An electroporation cuvette passes a pulse of up to 3 kV through a liquid sample between two of these conductors. Distances are from the mid-plane of the gap, heights from the cuvette's standing plane.

1. Present a flat, smooth face to the liquid at 2 mm. The liquid lies 3 to 24 mm high, 9.3 mm wide at the bottom and 9.6 mm at the top.
2. Present a bare face at 6.25 mm to a spring contact that presses with 5 N, 5 to 20 mm high and up to 4 mm off centre.
3. Clear plastic will be moulded round it. It must lock in that plastic and seal without glue, with at least 0.5 mm buried beyond the liquid at the sides and bottom.
4. The mould clamps it between both faces, so their distance must hold within 0.03 mm.
5. The plastic is 12.4 mm wide at the contact; stay inside that.
6. It must not harm living cells.

We need 1,000,000 a year.

Two faces 4.25 mm apart, joined by metal and gripped by plastic, suggest an H. Every cross-section can be the same, so at a million a year I extrude it in aluminium 6063-T6, draw it to size and saw it to 22 mm. A solid bar would take about 51 mm² of section instead of 29 and leave the plastic no hold.

The wetted plate is 11 mm wide, so at least 0.68 mm of each side is buried. Starting at 2 mm high, it also runs 1 mm below the liquid. The contact plate is 12 mm wide with 0.3 mm edge radii, which leaves 11.4 mm flat for the spring.

Both plates are 1.1 mm thick and the web 2 mm. The channels are 2.05 mm open and at most 5 mm deep, a ratio of 2.4 that an extrusion die can bear. The surface is barrel-polished and not anodised, since that layer would insulate.

The part in CadQuery (millimetres):

```python
"""Electrode. Its lower end is at z = 0 here, which is 2 mm above the cuvette's standing plane; y = 0 is the mid-plane of the gap."""

import cadquery as cq

SIDE = 12.5  # standard cuvette square, across the contacts; goes into a sprung holder of 12.65 to 13
GAP = 4  # between the wetted faces: 250 V/cm for each 100 V, for pulses to 3 kV
EDGE_R = 0.3
ELECTRODE_H = 22
PLATE_T = 1.1
CONTACT_W = 12
WETTED_W = 11  # the plastic shrinks onto its buried edges and ends, which seals the well
TIP_R = 0.2  # on those edges
WEB_T = 2
HALF_H = [
    (WETTED_W / 2, GAP / 2, TIP_R),
    (WETTED_W / 2, GAP / 2 + PLATE_T, EDGE_R),
    (WEB_T / 2, GAP / 2 + PLATE_T, EDGE_R),
    (WEB_T / 2, SIDE / 2 - PLATE_T, EDGE_R),
    (CONTACT_W / 2, SIDE / 2 - PLATE_T, 0),
    (CONTACT_W / 2, SIDE / 2, EDGE_R),
]
H_SECTION = HALF_H + [(-x, y, r) for x, y, r in reversed(HALF_H)]

electrode = (
    cq.Workplane("XY")
    .polyline([(x, y) for x, y, r in H_SECTION])
    .close()
    .extrude(ELECTRODE_H)
)
for x, y, r in H_SECTION:
    if r:
        corner = cq.selectors.NearestToPointSelector((x, y, ELECTRODE_H / 2))
        electrode = electrode.edges("|Z").edges(corner).fillet(r)

result = electrode
```
